Between boards a dispensing needle shoots some epoxy into a small vacuum chamber, which clears its tip. This part is the body of that chamber.

- It stands on a 12 mm plate with a 5.5 mm hole on its axis. A vacuum fitting comes up through the hole; its M5 thread reaches 10.5 mm above the plate and also holds the part down.
- Inside stands a throw-away liner, 20 mm across and 14 mm high, on small feet. Fingers must be able to lift it out, and air must pass round it.
- A removable cap with a 30.2 mm bore slides over the part and seals on an O-ring, 26 mm bore and 2 mm cord.
- The plate's edge is 19 mm from the axis, and a sensor starts at 20 mm on the other side.
- Cured epoxy must come off.
- 150 a year.

Epoxy hardly bonds to acetal, so spills can be broken off, and acetal turns well from bar.

The floor is 11 mm thick, which takes the fitting's 10.5 mm of thread and keeps its end below the liner. The pocket above is 22 mm across and 9 mm deep. It leaves 1 mm of air all round the liner and lets it stand 5 mm proud for the fingers.

The neck is 30 mm across for the cap's 30.2 mm bore. Its groove is 26.7 mm in diameter, which stretches the O-ring slightly so that it stays put. The space left is (30.2 - 26.7) / 2 = 1.75 mm, a squeeze of 12%: tight for vacuum, yet easy to pull off by hand. The groove is 2.8 mm wide, so the cord has room to spread.

Below the neck the body widens to 34 mm, a shoulder for the cap to sit on and still inside the plate's edge.

The part in build123d (millimetres):

```python
"""Purge cup."""

from build123d import *

CUP_D, CUP_NECK, CUP_BORE, CUP_H, CUP_FLOOR = 34, 30, 22, 20, 11
LID_GROOVE = (26.7, 2.8)
SEAL_Z = 15.5
CUT = Mode.SUBTRACT


def about(size, middle=0):
    return middle - size / 2, middle + size / 2


def turned(*profile, mode=Mode.ADD):
    """A body of revolution about z, from (radius, z) corners."""
    with BuildSketch(Plane.XZ) as section:
        Polygon(*profile, align=None)
    revolve(section.sketch, Axis.Z, mode=mode)


r, neck, groove = CUP_D / 2, CUP_NECK / 2, about(LID_GROOVE[1], SEAL_Z)
with BuildPart() as part:
    turned((0, 0), (r, 0), (r, CUP_FLOOR), (neck, CUP_FLOOR), (neck, CUP_H - 0.6), (neck - 0.4, CUP_H), (0, CUP_H))
    turned((LID_GROOVE[0] / 2, groove[0]), (r, groove[0]), (r, groove[1]), (LID_GROOVE[0] / 2, groove[1]), mode=CUT)
    with Locations((0, 0, CUP_H)):
        CounterBoreHole(5 / 2, CUP_BORE / 2, CUP_H - CUP_FLOOR, CUP_H)  # M5, for the vacuum fitting

result = part.part
```
